- Half of the axle on which a robot finger swings; the other half comes in from the opposite side, and the two are drawn together. 900 a year.
- Distances run along the axis from the finger's middle plane, toward this half's side.
- Drive hub: reaches to 5.37; bore 4 mm with a flat, 3.6 across, and a 90-degree countersink of 4.4 at its end. The axle must turn with it, up to 130 degrees.
- Bronze bush: 4.03 bore, from 5.4 to 7.45.
- Ear of the first phalanx: 4.03 bore, from 7.5 to 9. It swings on the axle and must not slide off.
- The opposite half ends 1.5 beyond the middle plane, on its own side. It brings an M2 screw that reaches 2.9 past its end.
- Ear load: up to 125 N across the axle.
- Room at the outer end: 8 mm across, to 10.7.

An axle in two halves can be fitted after the hub is already between its lugs. This half is turned from 42CrMo4 and blackened, since it runs in bronze and carries the phalanx without a bush.

The 4 mm diameter is enough: 125 N at the ear's middle, 1.8 mm outside the bush's middle, gives 225 N mm and 36 MPa. The tapped hole, with its drilled point, ends 3.8 mm from the middle plane, before the bush, so the loaded section is solid.

A flat, 3.6 mm across, runs from the inner end to 5.3 mm. It keys the shaft to the hub, so both halves hold still while their screw is tightened. Beyond it the shaft is fully round for bush and ear; in the hub's last 0.07 mm the countersink clears it.

The head, 7.2 mm across and 1.5 mm thick, starts at 9.08 mm. It keeps the ear on with 0.08 mm of side play. The M2 thread is 3.8 mm deep, more than the screw's 2.9 mm.

The part in build123d (millimetres):

```python
"""Root shaft."""

from collections import namedtuple
from math import radians, tan
from build123d import *

ROOT_SHAFT = 4
ROOT_FLAT = 3.6
RUNNING = 0.03
LUG_IN = 5.4
CORE_X = 9
CAP_D, CAP_THICK = 7.2, 1.5
Drilling = namedtuple("Drilling", "at way d depth through ream tap sink bore both", defaults=(False, False, 0, 0, None, False))
COARSE = {1.6: 0.35, 2: 0.4, 2.5: 0.45, 3: 0.5}
UP = (0, 0, 1)


def drill(holes):
    """Cuts the holes out of the part that is being built."""
    for hole in holes:
        r = hole.d / 2
        core = r - COARSE[hole.d] / 2 if hole.tap else r
        if hole.bore:
            wall = [(hole.bore[0] / 2, 0), (hole.bore[0] / 2, hole.bore[1]), (r, hole.bore[1])]
        else:
            wall = [(hole.sink / 2, 0), (r, hole.sink / 2 - r)] if hole.sink else [(r, 0)]
        if hole.tap and hole.tap < hole.depth:
            wall += [(r, hole.tap), (core, hole.tap), (core, hole.depth)]
        elif hole.both:
            wall += [(r, hole.depth + r - hole.sink / 2), (hole.sink / 2, hole.depth)]
        else:
            wall += [(r, hole.depth)]
        point = hole.depth + (0 if hole.through else core / tan(radians(59)))
        section = outline((0, -0.5), (wall[0][0], -0.5), *wall, (0, point))
        add(Plane(hole.at, z_dir=hole.way) * Solid.revolve(Plane.XZ * section, 360, Axis.Z), mode=Mode.SUBTRACT)


def outline(*points):
    """A polygon; a third number rounds its corner."""
    with BuildSketch() as shape:
        Polygon(*[point[:2] for point in points], align=None)
    return eased(shape.sketch, *[point for point in points if len(point) > 2])


def eased(shape, *corners):
    """Rounds the corners that lie nearest to the given places (x, y, radius)."""
    face = shape.face()
    for x, y, radius in corners:
        face = face.fillet_2d(radius, [face.vertices().sort_by_distance((x, y, 0))[0]])
    return face


def panel(x0, x1, y0, y1, radius=0):
    return outline(*[(x, y, radius) if radius else (x, y) for x, y in ((x0, y0), (x1, y0), (x1, y1), (x0, y1))])


def along_z(shape, start, end, mode=Mode.ADD):
    extrude(Plane.XY.offset(start) * shape, end - start, dir=UP, mode=mode)


def turned(*contour):
    """Revolves a contour of (diameter, z) about Z."""
    revolve(Plane.XZ * outline(*[(d / 2, z) for d, z in contour]), Axis.Z)


def stepped(steps, lead=0.25):
    """The contour of a stepped shaft with a lead-in at both ends."""
    points = [point for d, start, end in steps for point in ((d, start), (d, end))]
    (d0, z0), (d1, z1) = points[0], points[-1]
    return [(d0 - 2 * lead, z0), (d0, z0 + lead), *points[1:-1], (d1, z1 - lead), (d1 - 2 * lead, z1)]


HUB_HALF = LUG_IN - RUNNING
SHAFT_HALF, SHAFT_SPLIT, FLAT_END = CORE_X + 0.08, 1.5, HUB_HALF - 0.07
SHAFT_END = SHAFT_HALF + CAP_THICK
SHAFT_HOLE = Drilling((0, 0, -SHAFT_SPLIT), UP, 2, 4.8, tap=3.8, sink=2.3)


def half_shaft_contour(start):
    return stepped(((ROOT_SHAFT, start, SHAFT_HALF), (CAP_D, SHAFT_HALF, SHAFT_END)), 0.3)


start = -SHAFT_SPLIT
hole = SHAFT_HOLE

with BuildPart() as shaft:  # round where it runs in its bush, with a flat inside the hub
    turned((0, start), *half_shaft_contour(start), (0, SHAFT_END))
    along_z(panel(ROOT_FLAT - ROOT_SHAFT / 2, ROOT_SHAFT, -ROOT_SHAFT, ROOT_SHAFT), start, FLAT_END, Mode.SUBTRACT)
    drill([hole])

result = shaft.part
```
